- One of the feet that hold a 9 kg plug-in unit on a bus duct. This one also carries the weight where the duct runs vertically.
- Two per unit on opposite corners, one turned half round: 2,000 a year.
- Datum (mm): depth behind the unit's rear wall; y inward from the clamp jaw's inner face; z along the duct from the jaw's middle.
- Rear wall: M5 screws at y 15, z −10 and 3.
- Duct rail: its front is 24 deep and takes the unit's thrust. A notch in it, centred on z 15.75, takes the weight.
- Clamp jaw: a flat plate 34 long in z, lying against the outside at y 0. An M6 bolt at depth 14, z −4 pulls it in.
- Worst load: all 88 N along z on one bracket, at the rail's front.
- Indoors, dusty.

Three faces are needed: one on the wall, one beside the jaw and one in the rail's notch. A single 2.5 mm blank of DC01 gives all three with two bends, zinc plated after folding.

The leg beside the jaw ends 24 mm behind the wall, so its edge lands on the rail's front. The gusset runs on to 37 mm, 13 mm past that front, and so sits in the notch and bears the unit on a riser. If one bracket takes the full 88 N at the rail's front, 23 mm from the foot, the 20 mm wide bend sees 88 x 23 / (20 x 2.5² / 6) = 97 MPa. DC01 can start to yield at about 140.

Leg and gusset are both bent from the foot and are not joined to each other, which saves a weld. M5 and M6 threads would have only about three turns in the sheet, so the leg and foot have holes for clinch nuts. The gusset's inner corner is cut off at a slant.

The part in OpenSCAD (millimetres):

```openscad
// Guide bracket.

$fn = 96;

THICK = 2.5;
CLINCH_M5 = 6.4;
CLINCH_M6 = 8.7;
CLAMP_H = 34;
DUCT_RAIL = 24;
JAW_REACH = 37.5;
CLAMP_BOLT = [-14, -4];  // x, z on the bracket's leg
FOOT_SCREWS = [for (z = [-10, 3]) [15, z]];  // y, z on the bracket's foot

reach = JAW_REACH - 0.5;
top = CLAMP_H / 2;
corner = 2 * THICK;
foot_w = 26;
eps = 0.01;

// The points of corner p, between a and b, rounded to radius r
function rounded(a, p, b, r) =
    r == 0 ? [p] :
    let (
        u = (a - p) / norm(a - p),
        v = (b - p) / norm(b - p),
        half = acos(u * v) / 2,
        centre = p + (u + v) / norm(u + v) * r / sin(half),
        first = p + u * r / tan(half) - centre,
        start = atan2(first.y, first.x),
        turn = sign(cross(v, u)) * (180 - 2 * half),
        n = ceil($fn * abs(turn) / 360)
    )
    [for (i = [0 : n]) centre + r * [cos(start + turn * i / n), sin(start + turn * i / n)]];

// A face from corners [x, y] or [x, y, radius]
module outline(corners) {
    n = len(corners);
    xy = [for (c = corners) [c[0], c[1]]];
    polygon([
        for (i = [0 : n - 1])
            each rounded(xy[(i + n - 1) % n], xy[i], xy[(i + 1) % n],
                         len(corners[i]) > 2 ? corners[i][2] : 0)
    ]);
}

// The section of bent sheet: its outer corner at the origin, a long to -x and b long to +y
module bent(t, a, b) {
    outline([[-a, 0], [0, 0, 2 * t], [0, b], [-t, b], [-t, t, t], [-a, t]]);
}

difference() {
    union() {
        // leg and foot
        translate([0, 0, -top])
            linear_extrude(CLAMP_H - corner - 1)
                bent(THICK, DUCT_RAIL, foot_w);

        // bend from the foot to the gusset
        translate([0, foot_w, top])
            rotate([90, 0, 0])
                linear_extrude(foot_w - corner - 1)
                    mirror([0, 1])
                        bent(THICK, corner + 1, top);

        // gusset
        translate([0, 0, top - THICK])
            linear_extrude(THICK)
                outline([
                    [-corner - 1, 0],
                    [-corner - 1, foot_w],
                    [14 - reach, foot_w, 2],
                    [-reach, 10, 2],
                    [-reach, 0, 1]
                ]);
    }

    translate([CLAMP_BOLT[0], -eps, CLAMP_BOLT[1]])
        rotate([-90, 0, 0])
            cylinder(d = CLINCH_M6, h = THICK + 2 * eps);

    for (p = FOOT_SCREWS)
        translate([-THICK - eps, p[0], p[1]])
            rotate([0, 90, 0])
                cylinder(d = CLINCH_M5, h = THICK + 2 * eps);
}
```
